The two front doors of a dispensing machine's base meet in the middle of a wide opening. We need an upright there for the lock to catch behind. Measure back from the doors' front face and up from the sill.

- The sill's top is at 0 and the underside of the door rail at 468 mm. The rail is 30 mm deep and the sill 50 mm, both from the doors' front face, and both are welded steel tube.
- The rearmost door edge reaches 22.5 mm back.
- The lock's tongue turns in a plane whose front is 31 mm back, 200 mm above the sill. It reaches to the middle of the opening.
- Its spindle is 59 mm to one side, and the unlocked tongue, 24 mm wide, hangs upright there.

Allow for a 200 N pull on the locked door. The machine stands indoors. We build 120 a year, one post in each.

Between the door edge at 22.5 mm and the tongue at 31 mm there are only 8.5 mm, so a box section won't go in. I use flat bar, 40 × 6 mm, sawn to 468 mm and welded to sill and rail. Its back lies flush with the rail's back at 30 mm. That leaves 1.5 mm to the doors and 1 mm to the tongue.

The 40 mm width gives the tongue 20 mm to catch behind and stays clear of it when it hangs unlocked.

With both ends welded, 200 N at 200 mm height gives about 13,100 N·mm. On a section modulus of 240 mm³ that is 55 MPa, and the bar bends 0.7 mm. A 3 mm bar would bend eight times as far, over 5 mm, and the locked door would feel loose. S235 welds straight to the frame and is powder coated with it. The bar needs no holes.

The part in FreeCAD (millimetres):

```python
"""Door post. Stands behind the meeting edges of the front doors, for the lock's tongue.
The origin is on the sill's top in the middle of the opening, 27 mm behind the doors' front face; y points back."""

import FreeCAD as App
import Part
from FreeCAD import Vector

FRAME_LOW = 112
TUBE_H = 60
OPEN_LOW = FRAME_LOW + TUBE_H
DOOR_TOP = 640
DOOR_POST = (40, 6)

post = Part.makeBox(DOOR_POST[0], DOOR_POST[1], DOOR_TOP - OPEN_LOW, Vector(-DOOR_POST[0] / 2, -DOOR_POST[1] / 2, 0))

result = post
Part.show(result)
```
